Servo motor shaft, 10,000 a year, turning both ways at up to 4,500 rpm.

Positions in mm from the mounting face; positive towards the driven machine.

- Output, 0 to 58: 32 k6, keyway 10 wide for a 45 mm key, M12 centre thread.
- Lip seal for a 40 mm shaft, -2 to -9.
- Front bearing 40 × 80 × 18, -12 to -30; it locates the shaft.
- Magnet core, bore 36, -52 to -202, with a 5 mm end-plate hub at each end. Its three blocks are pressed on from the rear over two opposed 6 × 6 × 140 keys.
- Seat of 32 mm for a later brake, ahead of the rear bearing.
- Rear bearing 25 × 52 × 15, -257 to -272.
- Encoder at -273: 1:10 taper, 9.25 mm at the face, M4 thread behind.
- Loads: 66 N m peak; 1,200 N sideways at +29; 250 N inwards.

The weakest section is the output keyway, 5 mm deep, which leaves a 27 mm round core. Torque gives 17 MPa of shear there and the side load 14 MPa of bending: 33 MPa combined, before notch effects. C45 carries that. The shaft is turned from bar, its seal track is hardened, and seats and taper are ground true to one another.

A 48 mm collar between -30 and -47 is the stop for both the front bearing and the core. A retaining ring locks the bearing against it; a second, 0.4 mm behind the rear end plate, backs up the press fit.

Diameters step down from the collar to both ends, so every part but the keys goes on from its own end. The core seat has 0.05 mm of press. Its last 12 mm are a slip fit, on which each block finds the keys before the press takes hold. Two opposed keyways also balance each other.

CAD program (FreeCAD, mm):

```python
"""Shaft."""

import math
import FreeCAD as App
import Part
from FreeCAD import Vector

STACK_FRONT, STACK_LENGTH = -52, 150
STACK_REAR = STACK_FRONT - STACK_LENGTH
FRONT_BEARING_AT, REAR_BEARING_AT = -12, -257  # their front faces; the braked version has its brake before the rear one
SLIP, BEARING_PRESS, CORE_PRESS = 0.04, 0.012, 0.05  # on the diameter
REAR_BEARING_PRESS = 0.006  # on the diameter, the middle of k5
LEAD_IN = 0.5
FRONT_BEARING = (40, 80, 18)
REAR_BEARING = (25, 52, 15)
SHAFT_RING_GROOVE = 37.5
SHAFT_RING_SLOT = 1.85
CORE_RING_GROOVE = 34
CORE_RING_SLOT = 1.85
OUTPUT_KEY_W, OUTPUT_KEYWAY_DEPTH = 10, 5  # DIN 6885 for 30 to 38 mm shafts
CORE_KEY_W = 6
CORE_KEYWAY_DEPTH = 3.5
TAP_DRILL = {3: 2.5, 4: 3.3, 5: 4.2, 12: 10.2}
DRILL_POINT = 140
FRONT_BEARING_BACK = FRONT_BEARING_AT - FRONT_BEARING[2]
CORE_SEAT = 36
CORE_KEY_TURNS = (0, 180)  # two keys face each other, so that keys, keyways and notches balance
CORE_LEAD = 12  # so much of the seat under the last row is a slip fit, on which each row finds the keys before it is pressed
END_PLATE_T = 3
END_HUB_T = END_PLATE_T + 2
CORE_RING_ROOM = 0.4  # the ring finds its groove behind the longest three rows
CORE_RING_AT = STACK_REAR - END_HUB_T - CORE_RING_ROOM
SHAFT_END_D, SHAFT_END_LENGTH = 32, 58
COLLAR_D, BRAKE_SEAT_D, SHAFT_REAR, SHOULDER_R, SHAFT_CHAMFER = 48, 32, -273, 0.6, 1
OUTPUT_KEY_LENGTH, CORE_KEY_LENGTH = 45, 140  # the output key is fitted with the coupling
CORE_KEY_AT = STACK_REAR + LEAD_IN + CORE_KEY_LENGTH / 2
CENTRE_THREAD, CENTRE_DRILL, CENTRE_MOUTH = 28, 36, 18  # DIN 332 D M12
TAPER_D, TAPER, TAPER_DEPTH, TAPER_THREAD, TAPER_DRILL, TAPER_MOUTH = 9.25, 0.1, 12, 22, 25, 10.5  # 1:10 encoder taper behind a 60 degree centre


def tan(degrees):
    return math.tan(math.radians(degrees))


def section(points):
    """Half a section through (radius, z) corners, to be revolved about Z; a third number rounds that square corner."""
    corners = [Vector(p[0], 0, p[1]) for p in points]
    arcs, starts, ends = [], [], []
    for i, corner in enumerate(corners):
        start = end = corner
        arc = None
        if len(points[i]) == 3:
            radius = points[i][2]
            back = (corners[i - 1] - corner).normalize()
            ahead = (corners[(i + 1) % len(corners)] - corner).normalize()
            start, end = corner + back * radius, corner + ahead * radius
            middle = corner + (back + ahead) * (radius * (1 - math.sqrt(0.5)))
            arc = Part.Arc(start, middle, end).toShape()
        arcs.append(arc)
        starts.append(start)
        ends.append(end)
    edges = []
    for i, arc in enumerate(arcs):
        if arc:
            edges.append(arc)
        edges.append(Part.LineSegment(ends[i], starts[(i + 1) % len(starts)]).toShape())
    return Part.Face(Part.Wire(edges))


def revolved(points):
    return section(points).revolve(Vector(0, 0, 0), Vector(0, 0, 1), 360)


def tapped_hole(size, thread, drilled):
    """The room of a blind tapped hole, down from z = 0."""
    core = TAP_DRILL[size] / 2
    return revolved([(0, 0), (size / 2, 0), (size / 2, -thread), (core, -thread), (core, -drilled), (0, -drilled - core / tan(DRILL_POINT / 2))])


def cone_below(bottom, top, height):
    """A cone down from z = 0."""
    return Part.makeCone(bottom, top, height, Vector(0, 0, -height))


def keyway(seat, middle, length, width, depth, turn):
    """The room of a round-ended keyway, turned about Z from the +y side."""
    y, half, reach = seat / 2 - depth, width / 2, (length - width) / 2
    low, high = middle - reach, middle + reach
    a, b = Vector(half, y, low), Vector(half, y, high)
    c, d = Vector(-half, y, high), Vector(-half, y, low)
    wire = Part.Wire([
        Part.LineSegment(a, b).toShape(),
        Part.Arc(b, Vector(0, y, high + half), c).toShape(),
        Part.LineSegment(c, d).toShape(),
        Part.Arc(d, Vector(0, y, low - half), a).toShape(),
    ])
    slot = Part.Face(wire).extrude(Vector(0, 2 * depth, 0))
    return slot.rotated(Vector(0, 0, 0), Vector(0, 0, 1), turn)


def shaft_front_corners():
    """From the drive end to the collar."""
    end, seat, collar, shoulder = (SHAFT_END_D + BEARING_PRESS) / 2, (FRONT_BEARING[0] + BEARING_PRESS) / 2, COLLAR_D / 2, FRONT_BEARING_BACK
    return [(end - SHAFT_CHAMFER, SHAFT_END_LENGTH), (end, SHAFT_END_LENGTH - SHAFT_CHAMFER), (end, 0, SHOULDER_R), (seat - LEAD_IN, 0), (seat, -1.5), (seat, shoulder, SHOULDER_R), (collar - 0.3, shoulder), (collar, shoulder - 0.3)]


def shaft_rear_corners():
    """From the encoder end to the collar."""
    seat, brake, core, collar = (REAR_BEARING[0] + REAR_BEARING_PRESS) / 2, BRAKE_SEAT_D / 2, (CORE_SEAT + CORE_PRESS) / 2, COLLAR_D / 2
    core_end, shoulder, lead = CORE_RING_AT - 6, STACK_FRONT + END_HUB_T, (CORE_SEAT - SLIP) / 2
    return [(seat - LEAD_IN, SHAFT_REAR), (seat, SHAFT_REAR + 1), (seat, REAR_BEARING_AT, SHOULDER_R), (brake - 0.3, REAR_BEARING_AT), (brake, REAR_BEARING_AT + 0.3), (brake, core_end, SHOULDER_R),
            (lead - LEAD_IN, core_end), (lead, core_end + 1.5), (lead, STACK_REAR + CORE_LEAD - 1), (core, STACK_REAR + CORE_LEAD),
            (core, shoulder, SHOULDER_R), (collar - 0.3, shoulder), (collar, shoulder + 0.3)]


KEYWAYS = [(SHAFT_END_D, SHAFT_END_LENGTH / 2, OUTPUT_KEY_LENGTH, OUTPUT_KEY_W, OUTPUT_KEYWAY_DEPTH, 0),
           *((CORE_SEAT, CORE_KEY_AT, CORE_KEY_LENGTH, CORE_KEY_W, CORE_KEYWAY_DEPTH, turn) for turn in CORE_KEY_TURNS)]

shaft = revolved([(0, SHAFT_END_LENGTH), *shaft_front_corners(), *shaft_rear_corners()[::-1], (0, SHAFT_REAR)])
for groove, start, slot in ((SHAFT_RING_GROOVE, FRONT_BEARING_AT, SHAFT_RING_SLOT), (CORE_RING_GROOVE, CORE_RING_AT, -CORE_RING_SLOT)):
    shaft = shaft.cut(revolved([(groove / 2, start), (COLLAR_D, start), (COLLAR_D, start + slot), (groove / 2, start + slot)]))

front = App.Placement(Vector(0, 0, SHAFT_END_LENGTH), App.Rotation())
for room in (tapped_hole(12, CENTRE_THREAD, CENTRE_DRILL),
             cone_below(0, CENTRE_MOUTH / 2, CENTRE_MOUTH / 2 / tan(30))):
    shaft = shaft.cut(room.transformed(front.toMatrix()))

rear = App.Placement(Vector(0, 0, SHAFT_REAR), App.Rotation(Vector(1, 0, 0), 180))
for room in (tapped_hole(4, TAPER_THREAD, TAPER_DRILL),
             cone_below((TAPER_D - TAPER * TAPER_DEPTH) / 2, TAPER_D / 2, TAPER_DEPTH),
             cone_below(0, TAPER_MOUTH / 2, TAPER_MOUTH / 2 / tan(30))):
    shaft = shaft.cut(room.transformed(rear.toMatrix()))

for seat, middle, length, width, depth, turn in KEYWAYS:
    shaft = shaft.cut(keyway(seat, middle, length, width, depth, turn))

result = shaft.removeSplitter()
Part.show(result)
```
